A clamping ring closes the rear of a still hydraulic housing and carries a light coolant collector. Measured forward from its rear face, it bears at z = 10 mm on a housing lip 121.7 mm across, and a cover of 90.95 mm passes through it up to z = 0. Four M5 x 20 cap screws on a 105 mm circle, at 0°, 90°, 180° and 270°, run through it, the lip and the cover's flange into threads that start at z = 18 mm; their heads may not stand proud. The collector needs four M5 threads, 10 mm deep, on a 98 mm circle at 45° to those screws. Coolant splashes it, and 3,000 a year are wanted.

The loads are light, so the ring is 6061-T6, turned from tube and then drilled and tapped. Tube wastes little metal on a ring with a 91 mm bore, which clears the cover by 0.05 mm on diameter.

The screw heads sit in counterbores 9 mm across and 5.3 mm deep. That leaves 4.7 mm under each head, and the screws reach 7.3 mm into their threads.

The outside is 116 mm, inside the edge of the lip. It leaves 1 mm of metal outside each counterbore, which only has to surround the head. The collector's threads run through the full 10 mm and also stand 1 mm clear of the bore.

CAD program (CadQuery, mm):

```python
"""Rear ring."""

import cadquery as cq

BREAK = 0.3
M5_SINK_D = 5.5  # the countersink of an open M5 hole
M5 = (5, 0.8)
RING_D, RING_BORE, RING_T = 116, 91, 10
RING_SCREW_CIRCLE = 105
RING_SCREW_HOLE, RING_SCREW_SINK_D, RING_SCREW_SINK = 5.5, 9, 5.3
COLLECTOR_CIRCLE = 98  # four M5 for the coolant collector

ring = (
    cq.Workplane("XY")
    .circle(RING_D / 2)
    .circle(RING_BORE / 2)
    .extrude(RING_T)
    .faces(">Z").edges().chamfer(BREAK)
    .faces("<Z").edges(cq.selectors.RadiusNthSelector(1)).chamfer(0.4)
    .faces("<Z").edges(cq.selectors.RadiusNthSelector(0)).chamfer(0.2)
)

result = (
    ring
    .faces("<Z").workplane(origin=(0, 0, 0))
    .polarArray(RING_SCREW_CIRCLE / 2, 0, 360, 4)
    .cboreHole(RING_SCREW_HOLE, RING_SCREW_SINK_D, RING_SCREW_SINK)
    .faces("<Z").workplane(origin=(0, 0, 0))
    .polarArray(COLLECTOR_CIRCLE / 2, 45, 360, 4)
    .cskHole(M5[0], M5_SINK_D, 90)
)
```
